- Houses the controls of a solar craft, under a roof but in damp air.
- Datum: centre of the floor's underside, on the deck. Four M10 studs stand at ±240 and ±340 mm.
- Inside, a 560 × 760 mm mounting plate carries units that reach 103 mm up.
- 24 cables of 5 to 14 mm enter one long side, 45 mm up and 24 mm apart, through an entry plate with plugs for 18 mm holes and screws at ±306 mm.
- Two 22 mm switches face the other long side, ±85 mm from its middle and 85 mm up.
- A fan and an outlet grille need 92 mm openings in the short sides, 120 mm toward the switches and 68 mm up, with 4.2 mm tapping screws 57 mm either side.
- A lid laps the top 20 mm. Its M6 screws enter the short sides at ±200 mm, 140 mm up, from outside only.
- 3 a year.

Three a year won't pay for a moulding tool, and a stock enclosure would still need some forty openings. I fold a pan from one 304 sheet and let the laser cut every hole in the flat. Stainless needs no paint round so many edges.

The pan is 600 × 800 mm, which leaves about 20 mm round the mounting plate, and 150 mm deep, which clears the tallest unit and the lid's lap. At 1.5 mm the folded walls are stiff enough, and the 2 mm inside bends leave corners with 0.2 mm to spare for a weld.

The cable holes sit in one row of 24, so wires run straight to their terminals. The fan and grille openings face each other across the box, and air crosses the units. Four 11 mm floor holes pass the studs. Four 9 mm holes near the rim take M6 rivet nuts, because the lid's screws can be reached only from outside.

The part in CadQuery (millimetres):

```python
"""Cabinet."""

import math

import cadquery as cq


def corners(x, y):
    return [(-x, -y), (x, -y), (x, y), (-x, y)]


CLEAR = {3: 3.2, 4.2: 4.8, 6: 6.6, 6.3: 7, 8: 9, 10: 11, 12: 13.5, 16: 17.5}  # clearance holes
PILOT = {4.2: 3.3, 6.3: 5}  # holes for tapping screws
RIVET_HOLE = {6: 9, 8: 11, 12: 16}
GROMMET_D = 18
BOX, BOX_T, BOX_BEND, BOX_CORNER_GAP, BOX_BOLTS = (600, 800, 150), 1.5, 2, 0.2, corners(240, 340)
LID_LAP = 20
LID_SCREW_X = 200
FAN_HOLE = 92
FAN_X = 120
FAN_Z = 68
FAN_SCREW_X = 57
ENTRY_Z = 45
ENTRY_PITCH = 24
ENTRY_SCREW_Y = 306
SWITCH_D = 22
SWITCH_Y = 85
SWITCH_Z = 85
FIELD = {"trunk 1": 14, "trunk 2": 14, "trunk 3": 14, "battery 1 plus": 12, "battery 1 minus": 12, "battery 2 plus": 12, "battery 2 minus": 12,
         "air pump": 10, "valve 1": 7, "valve 2": 7, "valve 3": 7, "valve 4": 7, "level switch": 5, "valve 5": 7, "stop station": 7, "gauge 1": 5, "gauge 2": 5, "leak switch": 5,
         "earth": 9, "lamps": 7, "sun sensor": 5, "air probe": 5, "dry-run probe": 5, "pump": 12}  # cables that enter the cabinet, with their diameters
ENTRY_Y = {name: (k - (len(FIELD) - 1) / 2) * ENTRY_PITCH for k, name in enumerate(FIELD)}

LID_PILOTS = [(wall, u, BOX[2] - LID_LAP / 2, RIVET_HOLE[6]) for wall in (1, 3) for u in (-LID_SCREW_X, LID_SCREW_X)]
CABINET_CUTS = LID_PILOTS + [(2, -y, ENTRY_Z, GROMMET_D) for y in ENTRY_Y.values()]
CABINET_CUTS += [cut for side in (1, -1) for cut in ((2, side * ENTRY_SCREW_Y, ENTRY_Z, PILOT[4.2]), (0, side * SWITCH_Y, SWITCH_Z, SWITCH_D + 0.3))]
CABINET_CUTS += [(wall, u + off, FAN_Z, size) for wall, u in ((1, -FAN_X), (3, FAN_X)) for off, size in ((0, FAN_HOLE), (-FAN_SCREW_X, PILOT[4.2]), (FAN_SCREW_X, PILOT[4.2]))]

size = BOX
cuts = CABINET_CUTS

bend = BOX_BEND + BOX_T
diag = math.sqrt(0.5)

pan = (
    cq.Workplane("XY")
    .rect(size[0] - 2 * bend, size[1] - 2 * bend)
    .pushPoints(BOX_BOLTS)
    .circle(CLEAR[10] / 2)
    .extrude(BOX_T)
)
for wall in range(4):
    out, wide = size[wall % 2] / 2, size[1 - wall % 2]
    fold = (
        cq.Workplane("XZ", origin=(out - bend, 0, bend))
        .moveTo(0, -bend)
        .threePointArc((bend * diag, -bend * diag), (bend, 0))
        .lineTo(BOX_BEND, 0)
        .threePointArc((BOX_BEND * diag, -BOX_BEND * diag), (0, -BOX_BEND))
        .close()
        .extrude(wide / 2 - bend, both=True)
    )
    # Holes of one wall, drawn inside its outline
    sheet = (
        cq.Workplane("YZ", origin=(out - BOX_T, 0, 0))
        .moveTo(0, (bend + size[2]) / 2)
        .rect(wide - 2 * (BOX_T + BOX_CORNER_GAP), size[2] - bend)
    )
    for side, u, z, diameter in cuts:
        if side == wall:
            sheet = sheet.moveTo(u, z).circle(diameter / 2)
    sheet = sheet.extrude(BOX_T)
    pan = pan.union(fold.union(sheet).rotate((0, 0, 0), (0, 0, 1), 90 * wall))

result = pan
```
